Half of a pallet shuttle's 1,500 kg load is raised by two cranks, joined by this shaft so that they rise together. From the vehicle's middle, the crank hubs have 30 mm bores from ±290.2 to ±320.2, closed at the outer end, and run in bearings centred at ±342.5. A chain sprocket with a 30 mm bore sits from +71 to +137. Its chain pulls at +85 or, on the second shaft of the vehicle, at +123. A bushed support, also 30 mm, lies from +157 to +177. At worst the chain brings 205 N m with a pull of 5.4 kN, and each crank takes half the torque. A stroke is half a turn. The yearly number is 600.

Every neighbour has a 30 mm bore, so the shaft can be a length of bright bar with no turned steps: sawn, faced to 638.4 and chamfered. That leaves 1 mm free at the bottom of each hub.

The chain's pull matters more than the torque. At +85 it acts 82 mm from the bushed support, and bends the shaft with about 370 N m, or 160 MPa at the keyseat. Mild steel would have little left for shocks, so I use 42CrMo4.

Twist decides whether the load rises level. The sprocket is off centre, but the two ends differ by only 0.2°, less than 0.1 mm at a 20 mm crank.

The keyseat is 63 long, nearly the whole sprocket. Each hub is held by a 10 mm pin through a reamed cross hole at ±305.2. Both holes point the same way, which sets the two cranks in line.

The part in CadQuery (millimetres):

```python
"""Lift shaft."""

import cadquery as cq

SIDES = (-1, 1)
CRANK_KEY_WIDTH, CRANK_KEY_HEIGHT, CRANK_KEY_SHAFT_DEPTH, CRANK_KEY_LENGTH = 8, 7, 4, 63
B6812_WIDTH = 10
BULKHEAD_X = 336.5
BULKHEAD_SEAT = 11
CRANK_SHAFT_D = 30
HUB_BODY = 47
HUB_BORE = 30
HUB_PIN = 15
HUB_PLAY = 0.3
PIN_D = 10
CRANK_SPROCKET_X = 104

LIFT_BEARING_X = BULKHEAD_X + BULKHEAD_SEAT - B6812_WIDTH
LIFT_HUB_X = LIFT_BEARING_X - HUB_PLAY - HUB_BODY

hub_x = LIFT_HUB_X

# shaft with a lead-in at both ends
shaft = (
    cq.Workplane("XY")
    .cylinder(2 * (hub_x + HUB_BORE - 1), CRANK_SHAFT_D / 2)
    .faces("|Z")
    .edges()
    .chamfer(1)
)

keyseat = (
    cq.Workplane("YZ", origin=(CRANK_SHAFT_D / 2 - CRANK_KEY_SHAFT_DEPTH, 0, CRANK_SPROCKET_X))
    .slot2D(CRANK_KEY_LENGTH, CRANK_KEY_WIDTH, 90)
    .extrude(CRANK_KEY_HEIGHT)
)

pin_holes = (
    cq.Workplane("XZ", origin=(0, CRANK_SHAFT_D, 0))
    .pushPoints([(0, s * (hub_x + HUB_PIN)) for s in SIDES])
    .circle(PIN_D / 2)
    .extrude(2 * CRANK_SHAFT_D)
)

result = shaft.cut(keyseat).cut(pin_holes)
```
